Two of these carry the box of a charging plate on the front of a driverless truck, one inside each flank of the box; 400 are needed a year. The truck's front wall is 8 mm steel. The box's flanks are 3 mm sheet, reach 35 mm forward from the wall and have their inner faces 248 mm apart, and up to 89 mm of height is free inside. Because the flanks are folded, their spacing scatters by about a millimetre, and the box must come off from the front for service. A docking charger presses the plate toward the wall with 100 N, half of it on each side.

The load is only 50 N a side, so access and tolerance decide the shape. The mount is a flat piece of 12 mm S235, standing 18 mm out from the wall and 70 mm high. That stays well inside the box and leaves its front free.

Two M5 threads run through the 12 mm, 7 mm out from the wall and 50 mm apart, so the box is screwed on from its sides. The thickness lets the threads be cut straight into the plate, with no nuts to hold inside the box.

Welded with its outer face 1.5 mm short of the flank, the mount leaves room for the folds' scatter, which a shim then fills. A tenon 30 high and 7 deep enters a slot in the 8 mm wall. It sets the position and is welded from behind.

The part in FreeCAD (millimetres):

```python
"""Charge mount."""

import FreeCAD as App
import Part
from FreeCAD import Vector

SIDES = (-1, 1)
LUG_T = 12  # thickness of the mount's plate
TENON = 30
SHELL_T = 8
MOUNT_DEEP, MOUNT_HIGH, MOUNT_SCREW_X, MOUNT_SCREW_OFF = 18, 70, -7, 25


def mirrored(*half):
    """Corners on the +z side, followed by their mirror images."""
    return [*half, *[(x, -z) for x, z in half[::-1]]]


def upright_plate(shape, t, holes=()):
    """A plate that stands along the truck, centred on y = 0; holes: (x, z, diameter)."""
    points = [Vector(x, -t / 2, z) for x, z in shape]
    plate = Part.Face(Part.makePolygon(points + points[:1])).extrude(Vector(0, t, 0))
    for x, z, d in holes:
        plate = plate.cut(Part.makeCylinder(d / 2, t, Vector(x, -t / 2, z), Vector(0, 1, 0)))
    return plate


MOUNT_SCREWS = [(MOUNT_SCREW_X, s * MOUNT_SCREW_OFF) for s in SIDES]

tenon = SHELL_T - 1
shape = mirrored((tenon, TENON / 2), (0, TENON / 2), (0, MOUNT_HIGH / 2), (-MOUNT_DEEP, MOUNT_HIGH / 2))

plate = upright_plate(shape, LUG_T, [(*at, 5) for at in MOUNT_SCREWS])

# round the two back corners
corners = [
    e
    for e in plate.Edges
    if abs(e.CenterOfMass.x + MOUNT_DEEP) < 0.01 and abs(abs(e.CenterOfMass.z) - MOUNT_HIGH / 2) < 0.01
]
result = plate.makeFillet(3, corners)
Part.show(result)
```
